A large sheet-metal door needs support in its lower half, away from the edges, when someone leans on it. Provide the stand-off between a frame post and the door.

Datum is the post's outer face, steel and upright. The closed door's inner skin lies 140.3 mm from it. A bought rubber buffer touches the skin: 15 mm long, 20 mm across, with an M6 stud 12 mm long. The stand-off also supports a steel sensor bracket, 12.7 mm thick and 25 mm wide, centred 95 mm from the post.

Expect 300 N, straight on or sideways. The post's frame is welded and then galvanised. Spray reaches everything. Each machine has two doors with one stand-off each, so 80 a year.

With the 15 mm buffer taken off, 125.3 mm is left between post and rubber. A straight piece of round bar fills it.

S235 bar of 19.05 mm suits the 20 mm buffer and gives the sensor bracket enough to be welded to. A sideways push of 300 N at the buffer's tip, 140.3 mm out, makes 42.1 N·m at the post, or 62 MPa of the 235 that the steel bears.

It is sawn to length, then tapped M6 at the outer end, with 16 mm of thread for the 12 mm stud, so the buffer seats before the stud bottoms. The other end is welded to the post. The thread is masked while the frame is galvanised, since zinc would fill it.

The model, in OpenSCAD:

```openscad
// Door rest.

$fn = 96;

SKIN = 1.52;
PITCH = 1;
FRAME_Y = 489;
DOOR_Y = 623;
DOOR_RISE = 18;
DOOR_LOW = 348;
DOOR_BROW = 1318;
REST_Z = 560;
DOOR_REST_THREAD = [6, 16];
DOOR_REST_D = 19.05;
eps = 0.01;

DOOR_HALF = (DOOR_BROW - DOOR_LOW) / 2;
DOOR_SLOPE = DOOR_RISE / DOOR_HALF;

// The inner face of the door's sloping sheet at the height of the rest
REST_Y = DOOR_Y + (REST_Z - DOOR_LOW) * DOOR_SLOPE - SKIN * cos(atan(DOOR_SLOPE));
DOOR_REST_LENGTH = REST_Y - 15 - FRAME_Y;

// A blind thread along z: the major diameter, then the tap drill and its point.
module tapped(d, depth, pitch) {
    r = (d - pitch) / 2;
    deep = depth + 3 * pitch;
    rotate_extrude()
        polygon([
            [0, -eps], [d / 2, -eps], [d / 2, depth],
            [r, depth], [r, deep], [0, deep + 0.6 * r]
        ]);
}

difference() {
    rotate([0, 90, 0])
        cylinder(d = DOOR_REST_D, h = DOOR_REST_LENGTH);
    translate([DOOR_REST_LENGTH, 0, 0])
        rotate([0, -90, 0])
            tapped(DOOR_REST_THREAD[0], DOOR_REST_THREAD[1], PITCH);
}
```
